Busbar insulators, 40 mm high, are pressed from polyester compound and need a metal thread in each end: 16 in a cabinet, 2,400 a year. The compound flows round the part in the mould, so no opening may face into it. An M8 bolt enters from the outer face by up to 11 mm, and is tightened with 15 Nm. A fault on the bars can pull the part outward with 1 kN. Bar and mounting plate are at different voltages, so at least 5 mm of solid compound must remain between the two parts of one insulator. The body round them is about 32 mm across at its ends.

The part must hold against pulling and turning, and must be closed at its inner end. It is turned from brass C360, which cuts freely and doesn't rust in the thread.

It is 16 mm across and 17 mm long, so two of them leave 6 mm of solid compound in the 40 mm insulator. The M8 thread is 13 mm deep, more than the 11 mm that the bolt enters. Its flat-bottomed hole ends at 15.5 mm and leaves a closed floor of 1.5 mm.

A groove, 13 mm across and 3 mm wide, fills with compound. Its shoulder has 68 mm², so 1 kN presses on the compound with 15 MPa. Around the thread the groove still leaves 2.5 mm of brass. The outside is knurled to take the tightening torque, and the inner end has a 1 mm chamfer, which spares the compound a sharp edge where the insulation is thinnest. Everything but that chamfer is cut before parting off.

The part in FreeCAD (millimetres):

```python
"""Insulator insert."""

import FreeCAD as App
import Part
from FreeCAD import Vector

PITCH = {3: 0.5, 4: 0.7, 5: 0.8, 6: 1, 8: 1.25, 10: 1.5, 12: 1.75}
INSERT_D, INSERT_L, INSERT_THREAD, INSERT_NECK, INSERT_GROOVE, INSERT_CHAMFER = 16, 17, 13, 13, (9, 12), 1


def boss(d, z):
    """Cylinder between the heights z."""
    return Part.makeCylinder(d / 2, z[1] - z[0], Vector(0, 0, z[0]))


def tap(shape, d, depth):
    """Blind thread from the base, drilled two pitches deeper."""
    thread = boss(d, (0, depth))
    core = boss(d - PITCH[d], (0, depth + 2 * PITCH[d]))
    return shape.cut(thread).cut(core)


def insert_blank():
    """Grooved against pulling out. The knurl against turning is not drawn: the outside is a plain cylinder here."""
    blank = boss(INSERT_D, (0, INSERT_L))
    top = [e for e in blank.Edges if e.BoundBox.ZMin > INSERT_L - 0.01]
    blank = blank.makeChamfer(INSERT_CHAMFER, top)
    groove = boss(INSERT_D + 2, INSERT_GROOVE).cut(boss(INSERT_NECK, INSERT_GROOVE))
    return blank.cut(groove)


blank = insert_blank()
result = tap(blank, 8, INSERT_THREAD).removeSplitter()  # M8
Part.show(result)
```
